- One half of the cover over a travelling column's foot. It must come off sideways without disturbing the column. 80 a year, with as many opposite halves.
- Datum: carriage middle at floor level; this half lies at x above 0 and meets the other at x 0.
- Three posts with M6 threads, tops at z 186: (240, -380), (240, 410), (60, 410).
- The column's own covers begin at z 192. Their outline is x 160 at the side and y -387 in front, with 52 mm corner facets, back to y 350. From z 193 up, side skirts stand out to x 193 between y -240 and 310.
- Inside: rollers reach x 347, y ±463 and z 57. The deck that carries the posts reaches x 298, y ±460 and z 86.
- A moving arm in front comes down to about z 205.
- The floor is flat; the cover must not rub on it.
- Air 18 to 26 °C, dust, knocks from shoes.

A cover about a metre long at this volume suits thermoforming: one simple tool forms a whole shell, which is then cut into both halves. The finished wall is 4 mm ABS, which takes a kick. The shell has about 1.7 times the area of the flat sheet that it is drawn from, so 4 mm sheet would end at little over 2 mm. It starts as 7 mm sheet, in a hollow tool that holds the outside to size.

The shell is 712 x 996 mm and 184 mm high, with its rim 6 mm above the floor. That puts its top at z 190, just under the column's covers and clear of the arm. The sides and back lean in 10 mm so that it leaves the tool, and the front slopes 68 mm. Edges have a 24 mm radius, so the sheet doesn't thin sharply there.

The column's opening runs out to the seam, so the half slides straight off once three screws are out. The seam is 1 mm wide. ABS moves about 0.6 mm over the 790 mm between posts for 8 °C, so the M6 holes are 7.5 mm.

The model, in CadQuery:

```python
"""One half of the foot's cover, which slides off sideways and bares the rollers. z = 0 is its rim, 6 above the floor."""

import math
import cadquery as cq

SEAM = 1
FOOT_W, FOOT_L, FOOT_H, FOOT_GAP, FOOT_SLOPE, FOOT_T = 712, 996, 190, 6, 68, 4
COLUMN_Y = -280  # from the carriage's middle
COLUMN_W = 320
COLUMN_DEEP = 630
COVER_T = 2
FRONT_Y = -107
FRONT_FACET = 52
SHROUD_POSTS = [(s * x, y) for s in (1, -1) for x, y in ((240, -380), (240, 410), (60, 410))]


def blister(rim, top, height, radius, wall):
    """The form of a thermoformed shell, from its rim at z = 0 to its top (each x0, x1, y0, y1), less the wall."""
    slopes = [(b - a) / height for a, b in zip(rim, top)]
    low = [a + way * wall * math.hypot(1, s) for a, s, way in zip(rim, slopes, (1, -1, 1, -1))]
    high = [a + s * (height - wall) for a, s in zip(low, slopes)]
    across = (
        cq.Workplane("XZ")
        .polyline([(low[0], 0), (low[1], 0), (high[1], height - wall), (high[0], height - wall)])
        .close()
        .extrude(2000, both=True)
    )
    along = (
        cq.Workplane("YZ")
        .polyline([(low[2], 0), (low[3], 0), (high[3], height - wall), (high[2], height - wall)])
        .close()
        .extrude(2000, both=True)
    )
    return across.intersect(along).edges("not <Z").fillet(radius - wall)


def shroud_form(wall=0.0):
    w, l, h = FOOT_W / 2, FOOT_L / 2, FOOT_H - FOOT_GAP
    return blister((-w, w, -l, l), (10 - w, w - 10, FOOT_SLOPE - l, l - 10), h, 24, wall)


def shroud_window():
    """The opening that the column stands in, in the shroud's frame."""
    half = COLUMN_W / 2 - COVER_T
    front, back = COLUMN_Y + FRONT_Y, COLUMN_Y + COLUMN_DEEP - 6
    return (
        cq.Workplane("XY")
        .polyline([
            (-half, front + FRONT_FACET),
            (FRONT_FACET - half, front),
            (half - FRONT_FACET, front),
            (half, front + FRONT_FACET),
            (half, back),
            (-half, back),
        ])
        .close()
        .extrude(FOOT_H)
        .edges("|Z")
        .fillet(8)
    )


hand = 1

# Clearance holes for the screws into the standoffs
holes = (
    cq.Workplane("XY", origin=(0, 0, FOOT_H - FOOT_GAP - FOOT_T - 0.5))
    .pushPoints(SHROUD_POSTS)
    .circle(7.5 / 2)
    .extrude(FOOT_T + 1)
)

# The side of the seam that this half lies on
side = cq.Workplane("XY").box(FOOT_W, 2 * FOOT_L, 3 * FOOT_H).translate((hand * (SEAM + FOOT_W) / 2, 0, 0))

result = (
    shroud_form()
    .cut(shroud_form(FOOT_T))
    .cut(shroud_window())
    .cut(holes)
    .intersect(side)
)
```
